Middle layer of a clamp's plate-built head, wrapped round the moving linkage.

- Datum: x from the piston rod's axis, y from the cylinder's flange face. 8 mm thick, from y = 19 to 164; back face x = −34.
- Crossed by 10 mm posts at (25, 51.5), (−22.5, 139.5), (52.5, 146), (52.5, 105), 8 mm pins at (−20, 51.5), (−24, 114), and 8 mm bracket fixings at (25 or −20, 29 or 74).
- A lever turns about (31, 115) from +y to −x, reaching 43.5 mm; its hub has a radius of 16 mm and its lug reaches 27 mm. Stop pin: 8 mm, (53.5, 120).
- The rod end's pad reaches x = −13, its tip y = 158.4. Locked, it must be reached by a 4 mm punch from outside.
- M5 switches look in at y = 60 and 126; their holders take 10.5 × 8 mm. The far one's lead runs to the near one; adjoining plates have a channel for it.
- A cover takes M3 screws at y = 82 and 106.
- 1,500 a year.

This plate is an outline with holes through it and into its edges, so I cut it by laser from C45, grind it to 8 mm, drill and ream it, and then drill and tap the edges in a jig.

The inner room starts at x = −14, 1 mm behind the rod end's pad, and ends at y = 159.5, 1.1 mm past its tip. It widens to x = 58.5 for the lug and stop pin.

From the back, two notches of 10 × 11 mm take the switch holders. The 9 mm of steel left in front has a 5.5 mm hole for each switch. A channel 2.5 mm deep joins the notches for the lead. It is interrupted from y = 78 to 110 by a full-height land, because the M3 screws need solid metal there; the lead passes it in the adjoining plates' channel.

The end wall is 4.5 mm thick and has an M5 thread on the rod's axis. A short screw closes it, and with that out the punch goes through.

The model, in FreeCAD:

```python
"""Centre plate."""

import math
import FreeCAD as App
import Part
from FreeCAD import Vector

DOWN = Vector(0, 0, -1)
DRILL_POINT = 140
TAP_DRILL = {3: 2.5, 5: 4.2, 6: 5, 8: 6.8, 10: 8.5}
CLEARANCE = {3: 3.4, 5: 5.5, 6: 6.6, 10: 11}
SHAFT_Y = 115
NECK_W = 68
HEAD_FRONT, HEAD_UNDER, HEAD_END = 63.5, 92, 164
CORE_T = 6
CENTRE_T = 8
BACK = -NECK_W / 2
HEAD_CORNERS = [(-BACK, HEAD_UNDER, 10), (HEAD_FRONT, HEAD_UNDER, 10), (HEAD_FRONT, 152, 9), (45, HEAD_END, 35), (-18.5, HEAD_END, 7), (BACK, 138, 30)]
MOUNT_X, MOUNT_Y, MOUNT_PITCH = 25, 29, 45  # the bracket's two M8 and two 8 H7 holes, on a 45 mm square, are in the outer plates; this plate only clears them
DOWEL_D = 8
MOUNT_CLEAR = 8.5
DOWEL_SLIP = 8.05
MOUNT_TAPPED = [(MOUNT_X, MOUNT_Y), (MOUNT_X - MOUNT_PITCH, MOUNT_Y + MOUNT_PITCH)]
MOUNT_DOWELS = [(MOUNT_X - MOUNT_PITCH, MOUNT_Y), (MOUNT_X, MOUNT_Y + MOUNT_PITCH)]
NECK_POST = (MOUNT_X, MOUNT_Y + MOUNT_PITCH / 2)
HEAD_POSTS = [(-22.5, 139.5), (52.5, 146), (52.5, 105)]
POST_HOLE = 10.2
STACK_DOWEL = (MOUNT_X - MOUNT_PITCH, MOUNT_Y + MOUNT_PITCH / 2)
SPRING_PIN = (-24, 114)
TONGUE_L, ROOM_W, ROOM_END = 19, 28, 159.5
ROOM_CORNERS = [(-ROOM_W / 2, ROOM_END, 6), (43, ROOM_END, 10), (43, 143, 6), (58.5, 128, 8), (58.5, SHAFT_Y, 3), (48, SHAFT_Y, 1), (48, 98, 15.5), (ROOM_W / 2, 98, 6)]
RELEASE_THREAD = 5  # with its screw out, a 4 mm punch or a long M5 screw drives the locked toggle back without air
BACK_SCREWS, BACK_TAPPED, BACK_DRILLED = [(82, 0), (106, 0)], 8, 10.5  # for the cover's M3 screws
SWITCHES = [60, 126]  # open and closed; the pad's edge comes to the closed switch's axis only at dead centre
SWITCH_D = 5
SWITCH_NOTCH_W, SWITCH_NOTCH_DEEP = 10, 11
CHANNEL_DEEP, SCREW_LAND = 2.5, 4  # the closed switch's lead runs in a channel, round the land that takes the cover's screws


def outline(corners):
    """A polygon of (x, y, radius) corners."""
    points = [Vector(x, y, 0) for x, y, _ in corners]
    bends = []
    for i, (_, _, radius) in enumerate(corners):
        point = points[i]
        if not radius:
            bends.append((point, None, point))
            continue
        before = (points[i - 1] - point).normalize()
        after = (points[(i + 1) % len(points)] - point).normalize()
        half = before.getAngle(after) / 2
        length = radius / math.tan(half)
        middle = point + (before + after).normalize() * (radius / math.sin(half) - radius)
        bends.append((point + before * length, middle, point + after * length))
    edges = []
    for i, (start, middle, end) in enumerate(bends):
        edges.append(Part.LineSegment(bends[i - 1][2], start).toShape())
        if middle is not None:
            edges.append(Part.Arc(start, middle, end).toShape())
    return Part.Face(Part.Wire(edges))


def blind_hole(thread, core, tapped, drilled):
    """A tapped or drilled hole down from z = 0, ending in the drill's point."""
    hole = Part.makeCylinder(thread / 2, tapped, Vector(0, 0, 0), DOWN)
    drill = Part.makeCylinder(core / 2, drilled, Vector(0, 0, 0), DOWN)
    point = Part.makeCone(core / 2, 0, core / 2 / math.tan(math.radians(DRILL_POINT / 2)), Vector(0, 0, -drilled), DOWN)
    return hole.multiFuse([drill, point]).removeSplitter()


def core_outline(land):
    """The housing's outline round the linkage's room, open toward the cylinder; notched for the switches, with a channel between them that a land may break."""
    deep, shallow, out, half, (near, far) = BACK + SWITCH_NOTCH_DEEP, BACK + CHANNEL_DEEP, BACK - 1, SWITCH_NOTCH_W / 2, SWITCHES
    first, last = BACK_SCREWS[0][0] - SCREW_LAND, BACK_SCREWS[-1][0] + SCREW_LAND
    round_land = [(shallow, first, 1), (out, first, 0), (out, last, 0), (shallow, last, 1)] if land else []
    housing = outline([(BACK, TONGUE_L, 0), (-ROOM_W / 2, TONGUE_L, 1), *ROOM_CORNERS, (ROOM_W / 2, TONGUE_L, 1), (-BACK, TONGUE_L, 0), *HEAD_CORNERS])
    notches = outline([(out - 1, near - half, 0), (deep, near - half, 1), (deep, near + half, 1), (shallow, near + half, 2), *round_land,
                       (shallow, far - half, 2), (deep, far - half, 1), (deep, far + half, 1), (out - 1, far + half, 0)])
    return housing.cut(notches).Faces[0]


def make_core_plate(thickness=CORE_T, land=False):
    plate = core_outline(land).extrude(Vector(0, 0, thickness))
    holes = [(POST_HOLE, [NECK_POST, *HEAD_POSTS]),
             (MOUNT_CLEAR, [*MOUNT_TAPPED, *MOUNT_DOWELS]),
             (DOWEL_D, [SPRING_PIN]),
             (DOWEL_SLIP, [STACK_DOWEL])]
    return plate.cut([Part.makeCylinder(diameter / 2, thickness, Vector(x, y, 0))
                      for diameter, places in holes for x, y in places])


plate = make_core_plate(CENTRE_T, land=True)
cuts = [Part.makeCylinder(CLEARANCE[SWITCH_D] / 2, (NECK_W - ROOM_W) / 2, Vector(BACK, y, CENTRE_T / 2), Vector(1, 0, 0))
        for y in SWITCHES]
cuts.append(Part.makeCylinder(RELEASE_THREAD / 2, HEAD_END - ROOM_END, Vector(0, HEAD_END, CENTRE_T / 2), Vector(0, -1, 0)))
for y, _ in BACK_SCREWS:
    place = App.Placement(Vector(BACK, y, CENTRE_T / 2), App.Rotation(Vector(0, 1, 0), -90))
    cuts.append(blind_hole(3, TAP_DRILL[3], BACK_TAPPED, BACK_DRILLED).transformed(place.toMatrix()))

result = plate.cut(cuts).removeSplitter()
Part.show(result)
```
